The stator core of a servo motor is a bonded pile of 72 like sheets, 36 mm long in all, and 720,000 sheets are needed a year. About the motor's axis, the core must grip in an aluminium frame bored to 118 mm that is put on at 160 °C, leave a 70 mm bore round an eight-pole rotor with a peak gap field of 0.95 T, and take three 2.4 mm locating studs of the coil formers at 55 mm radius, 120° apart and each behind a tooth. Twelve coils are wound in place, one to a tooth, by a 2.2 mm needle that enters from the bore; the field alternates at up to 233 Hz and peak torque is 14.3 N m.

Seventy-two sheets in 36 mm means 0.5 mm strip. M400-50A is stamped in a progressive die, and the strip carries the varnish that bonds the pile.

The outside is 118.2 mm. The frame shrinks on with 0.2 mm of interference and carries the torque without a key.

Twelve slots leave teeth 10.5 mm wide near the bore and 11.5 mm at the root. The slot mouths are 3 mm wide, which lets the 2.2 mm needle through.

The yoke is thinnest at the middle of a slot, 5.3 mm. It carries half a pole's flux, 0.30 mWb, so the field there is 0.30 / (36 × 5.3) × 1000 = 1.6 T, near the useful limit of this steel.

Three 2.6 mm holes take the studs. Behind a tooth the yoke is 7.1 mm deep and the tooth's root adds to it, so they cost the least iron there.

The part in CadQuery (millimetres):

```python
"""Stator lamination."""

import math
import cadquery as cq

SHEET_T = 0.5
STATOR_D, STATOR_BORE, SHRINK_FIT = 118, 70, 0.2
TEETH, SHOE_U, YOKE_U, NECK_W, ROOT_W, SLOT_MOUTH = 12, 37, 52, 10.5, 11.5, 3  # u runs outward along a tooth
STUDS = 3
STUD_U = 55
STUD_HOLE = 2.6


def turned(point, angle):
    x, y, a = point[0], point[1], math.radians(angle)
    return (x * math.cos(a) - y * math.sin(a), x * math.sin(a) + y * math.cos(a))


HALF_PITCH = 180 / TEETH
SHOE_S = turned((SHOE_U, NECK_W / 2), -HALF_PITCH)[0]  # the backs of two shoes lie in one plane, so far out along their slot


def slot_walls():
    """The corners of a slot along +x, from one shoe round to the other."""
    side = [turned(p, -HALF_PITCH) for p in ((SHOE_U, NECK_W / 2), (YOKE_U, ROOT_W / 2))]
    return [*side, (YOKE_U / math.cos(math.radians(HALF_PITCH)), 0), *[(s, -w) for s, w in side[::-1]]]


def slot_corners():
    """The slot that follows the tooth along +x, with its mouth, from inside the bore."""
    # the shoe's back already starts at SHOE_S, straight out from the mouth
    mouth = [(STATOR_BORE / 2 - 2, -SLOT_MOUTH / 2), (SHOE_S, -SLOT_MOUTH / 2)]
    return [turned(p, HALF_PITCH) for p in (*mouth, *slot_walls(), *[(s, -w) for s, w in mouth[::-1]])]


sheet = (
    cq.Workplane("XY")
    .circle((STATOR_D + SHRINK_FIT) / 2)
    .circle(STATOR_BORE / 2)
    .polarArray(STUD_U, 0, 360, STUDS)
    .circle(STUD_HOLE / 2)
    .extrude(SHEET_T)
)

slot = cq.Workplane("XY").polyline(slot_corners()).close().extrude(SHEET_T)
for i in range(TEETH):
    sheet = sheet.cut(slot.rotate((0, 0, 0), (0, 0, 1), i * 360 / TEETH))

result = sheet
```
